This cam winds a breaker's closing spring in one turn of its shaft, holds it wound, then lets it go at once.

It drives a 16 mm roller on a lever 40 long, whose pivot is 53.3 from the camshaft's axis. The roller's centre is 22.5 from that axis with the spring run down and 43.1 when it is wound. The roller's force rises from about 0.5 to 2 kN.

The shaft's seat is 13.9 in diameter with a flat 6 from the axis. Seen from the drive's end, the shaft turns counter-clockwise, and when it rests with the spring wound, the roller's centre lies 13.35° clockwise of the flat. The lever's two cheeks stand 17 apart, and the cam runs between them with a rubber ring on each side. The drive gives 9 N m, so keep the torque even. At the end the spring itself should push the cam on against a stop latch. Greased, some thousands of turns; 2,000 a year.

The torque is force times rise, so the track climbs quickly while the spring is soft and slowly later: from 11.5 to 25.1 mm radius by 150°, then only to 34.7 by 300°.

- The peak, 36 mm, comes 25° before the resting place. From there the radius falls, so the spring turns the cam onto its latch.
- Only 4° past the resting place the track drops to 11.5 mm within another 4°. Freed, the lever can swing at once.
- With the spring run down, the base leaves 22.5 - 8 - 11.5 = 3 mm to the roller.

The cam is 8 thick. At 2 kN the line contact sees 0.418 x √(250 x 206,000 / 6.1) = about 1,200 MPa, so I take 42CrMo4, hardened to 52 HRC. It is a flat shape, blanked from plate with 1 mm to spare. The track is then milled to size: a sheared edge would bear on only about a third of the 8 mm, with √3 x 1,200 = about 2,100 MPa. A 10 mm cutter leaves a round of 5 mm radius in the corner at the foot of the drop, which is drawn sharp; the roller, 8 in radius and 3 mm off the base, stays clear of it. The bore with its driving flat is broached, and hardening comes last.

CAD program (CadQuery, mm):

```python
"""Charging cam, drawn at rest and seen from the drive's end. Winds the spring with an even 7.5 N m, friction included, up to 335 degrees, then falls,
so that the spring turns it onto the latch with the 2.8 N m that friction leaves."""

import math
import cadquery as cq


def polar(centre, r, angle):
    return (centre[0] + r * math.cos(math.radians(angle)), centre[1] + r * math.sin(math.radians(angle)))


def heading(a, b):
    return math.degrees(math.atan2(b[1] - a[1], b[0] - a[0]))


ORIGIN = (0, 0)
PLAY = 0.06  # a running shaft under its hole
CAMSHAFT = (30, 98)
CAM_T = 8
CAM_BASE = 11.5
CAM_TRACK = (*zip(range(25, 301, 25), (CAM_BASE, 13.8, 16.8, 20, 22.8, 25.1, 27.1, 28.9, 30.5, 32, 33.4, 34.7)), (320, 35.6), (335, 36), (350, 35.5))
CAM_TIP = (364, 34.85)
DRIVE_PIVOT = (74, 128)
ROLLER = polar(DRIVE_PIVOT, 40, -93)
CAM_SEAT = 14
CAM_FLAT = 6


def dee(d, over_flat, length):
    """A round with one flat, toward +x."""
    flat = over_flat - d / 2
    half = math.sqrt((d / 2) ** 2 - flat**2)
    return (
        cq.Workplane("XY")
        .moveTo(flat, -half)
        .lineTo(flat, half)
        .threePointArc((-d / 2, 0), (flat, -half))
        .close()
        .extrude(length)
    )


rest = heading(CAMSHAFT, ROLLER)
track = [polar(ORIGIN, r, rest - behind) for behind, r in (*CAM_TRACK, CAM_TIP)]
foot = polar(ORIGIN, CAM_BASE, rest - 8)

cam_bore = dee(CAM_SEAT, CAM_SEAT / 2 + CAM_FLAT + PLAY / 2, CAM_T)

result = (
    cq.Workplane("XY")
    .spline(track)
    .lineTo(*foot)
    .threePointArc(polar(ORIGIN, CAM_BASE, rest - 15), track[0])
    .close()
    .extrude(CAM_T)
    .cut(cam_bore)
)
```
